The top plate of a round teaching robot carries a camera turret, a display and a 150 g load up to 45 mm off centre, while learners look through it at the electronics. From the centre, with angles anticlockwise from the right and the front at 270°, it rests on six M3 standoffs at 69 mm radius, at 63, 117, 183, 237, 303 and 357°; the turret, about 100 g, is held by four M2 screws on a 23 mm square turned 37°. Its servo, with ears 32.3 × 12.2 mm, comes down through the plate, centred 5.3 mm out at 37° with its length that way; leads pass at x −10, y −39.5 and at 23.5 mm radius, 143°, the robot turns in a 180 mm circle, and 500 are built a year.

Seeing through it decides the material: clear acrylic, laser-cut, so every opening comes from one cut without a tool.

The sheet is 3 mm thick. Load and turret together weigh about 2.5 N. Taken at the middle of a 138 mm span with only 40 mm of width working, that gives 86 N mm and 1.4 MPa, which is low even for acrylic under lasting load.

A diameter of 150 mm leaves 4.3 mm of material outside the standoff holes. These are 3.4 mm for M3, so that small errors in the six positions don't strain the sheet.

The servo's window is 12.8 × 32.9 mm, 0.3 mm clear all round, with 1.2 mm corner radii, since sharp corners start cracks in acrylic. Two slots of 13 × 4 mm pass the leads. Two curved slots and three straight ones, all 4 mm wide, lie toward the front wheels.

CAD program (CadQuery, mm):

```python
"""Deck."""

import math
import cadquery as cq

WHEEL_WAYS = {"left": 210, "right": 330, "rear": 90}
SLOT_W = 4
POST_R = 69
POST_SPREAD = 27
DECK_R, DECK_T, DECK_HOLE = 75, 3, 3.4
DECK_ARC_R, DECK_ARC_SPAN, DECK_SLOT_OUT, DECK_SLOT_L = 67, 26, 46, 23
RIBBON_SLOT_WAY, RIBBON_SLOT_OUT, LEAD_SLOT = 143, 23.5, (13, 4)
DISPLAY_Y = -39.5
DISPLAY_SLOT_X = -10
PAN_CASE = (22.8, 12.2)
PAN_AXIS = 6.1
PAN_EARS = 32.3
PAN_MID = PAN_CASE[0] / 2 - PAN_AXIS
PAN_WINDOW = (PAN_CASE[1] + 0.6, PAN_CASE[0] + 0.6)
EAR_WINDOW = (PAN_WINDOW[0], PAN_EARS + 0.6)
TURRET_TURN = 37
TURRET_SCREWS = 23
TURRET_HOLE = 2.4
SERVO_TURN = TURRET_TURN - 90


def polar(radius, angle):
    return radius * math.cos(math.radians(angle)), radius * math.sin(math.radians(angle))


POST_WAYS = [way + side * POST_SPREAD for way in WHEEL_WAYS.values() for side in (-1, 1)]
POSTS = [polar(POST_R, way) for way in POST_WAYS]

deck = cq.Workplane("XY").circle(DECK_R).extrude(DECK_T)

for way in (WHEEL_WAYS["left"], WHEEL_WAYS["right"]):
    start, end = way - DECK_ARC_SPAN / 2, way + DECK_ARC_SPAN / 2
    inner, outer = DECK_ARC_R - SLOT_W / 2, DECK_ARC_R + SLOT_W / 2
    arc_slot = (
        cq.Workplane("XY")
        .moveTo(*polar(outer, start))
        .threePointArc(polar(outer, way), polar(outer, end))
        .tangentArcPoint(polar(inner, end), relative=False)
        .threePointArc(polar(inner, way), polar(inner, start))
        .tangentArcPoint(polar(outer, start), relative=False)
        .close()
        .extrude(DECK_T)
    )
    deck = (
        deck.cut(arc_slot)
        .pushPoints([polar(DECK_SLOT_OUT, way)])
        .slot2D(DECK_SLOT_L, SLOT_W, way)
        .cutBlind(DECK_T)
    )

deck = (
    deck.pushPoints([polar(DECK_SLOT_OUT, WHEEL_WAYS["right"])])
    .slot2D(DECK_SLOT_L, SLOT_W, WHEEL_WAYS["right"] + 90)
    .cutBlind(DECK_T)
    .pushPoints([polar(RIBBON_SLOT_OUT, RIBBON_SLOT_WAY)])
    .slot2D(*LEAD_SLOT, RIBBON_SLOT_WAY + 90)
    .cutBlind(DECK_T)
    .pushPoints([(DISPLAY_SLOT_X, DISPLAY_Y)])
    .slot2D(*LEAD_SLOT)
    .cutBlind(DECK_T)
)

# for the pan servo
window = (
    cq.Workplane("XY")
    .box(*EAR_WINDOW, DECK_T, centered=(True, True, False))
    .edges("|Z")
    .fillet(1.2)
    .translate((0, PAN_MID, 0))
    .rotate((0, 0, 0), (0, 0, 1), SERVO_TURN)
)

result = (
    deck.cut(window)
    .pushPoints(POSTS)
    .circle(DECK_HOLE / 2)
    .cutBlind(DECK_T)
    .polarArray(TURRET_SCREWS / math.sqrt(2), TURRET_TURN + 45, 360, 4)
    .circle(TURRET_HOLE / 2)
    .cutBlind(DECK_T)
)
```
